We need the plate that identifies the machine: maker, type, serial number, year, mass, 380 V, 8 kW and the 600 kg limit. An inspector should be able to read it from 2 m away.

It goes on the front of a control cabinet's door, a painted steel sheet 2 mm thick. The free field there is 300 mm wide and 125 mm high, below a row of push buttons. The machine is hired out for years at a time, wiped with solvents and brushed past by people carrying glass. The plate must stay on and stay legible, and its corners must not cut anyone. 100 a year.

Years of wiping and knocks rule out a printed label. The plate is 1 mm stainless 304, which needs no coating that could wear off, and it is laser-cut.

At 250 × 105 mm it fills most of the free field, which leaves room for lettering large enough to read from 2 m. The corners are rounded to 3 mm so they have no point. Laser cutting can leave a sharp burr, so all edges must be deburred before the plate goes on.

A blank plate would identify nothing, so the text is laser-engraved 0.2 mm deep with a dark finish, and wiping can't take it off. Capitals 10 mm high, 1/200 of the 2 m, can be read from there. Five lines at 16 mm pitch take 74 mm of the 105 mm height.

The model has the 380 V, the 8 kW, the 600 kg limit and a heading for each of the rest. The brief doesn't state the maker, type, serial number, year or mass. They come from each machine's papers, and are engraved in the gaps beside their headings in the same run and at the same height. A plate with a gap still empty must not be fitted.

Four 3.1 mm holes, 7 mm in from the edges, take 3 mm rivets through plate and door, 3 mm of metal together. Rivets hold where glue could give way to solvent. With one at each corner, no corner can lift and catch a sleeve.

The model, in CadQuery:

```python
"""Maker plate."""

import cadquery as cq

MAKER_PLATE = (250, 105, 73)
RIVET_D = 3
RIVET_IN = 7
LETTER_H, LINE_PITCH, ENGRAVED = 10, 16, 0.2
FONT_SIZE = LETTER_H**2 / cq.Compound.makeText("H", LETTER_H, 1).BoundingBox().ylen  # gives capitals their full height in any font
# Text, left edge and line; the gaps take each machine's own data, engraved in the same run
MARKING = (("MAKER", -112, 0), ("TYPE", -112, 1), ("MAX LOAD 600 kg", -112, 2), ("380 V", 30, 2),
           ("MASS", -112, 3), ("kg", -28, 3), ("8 kW", 30, 3), ("SERIAL", -112, 4), ("YEAR", 30, 4))


def lettering():
    """The marking's five lines, centred on the plate's height."""
    letters = []
    for text, x, line in MARKING:
        flat = cq.Compound.makeText(text, FONT_SIZE, 1).faces(">Z")
        box = flat.BoundingBox()
        top = LETTER_H / 2 + LINE_PITCH * (2 - line)
        letters += flat.translate(cq.Vector(x - box.xmin, top - box.ymax, -1)).Faces()
    # neighbouring letters may overlap, so they are joined before they are engraved
    return letters[0].fuse(*letters[1:]).clean()


w, h, _ = MAKER_PLATE

engraving = (
    cq.Workplane("XY")
    .newObject(lettering().translate(cq.Vector(0, 0, 1 - ENGRAVED)).Faces())
    .extrude(1 + ENGRAVED, combine=False)
)

result = (
    cq.Workplane("XY")
    .box(w, h, 1, centered=(True, True, False))
    .edges("|Z")
    .fillet(3)
    .faces(">Z")
    .workplane()
    .rect(w - 2 * RIVET_IN, h - 2 * RIVET_IN, forConstruction=True)
    .vertices()
    .hole(RIVET_D + 0.1)
    .cut(engraving)
)
```
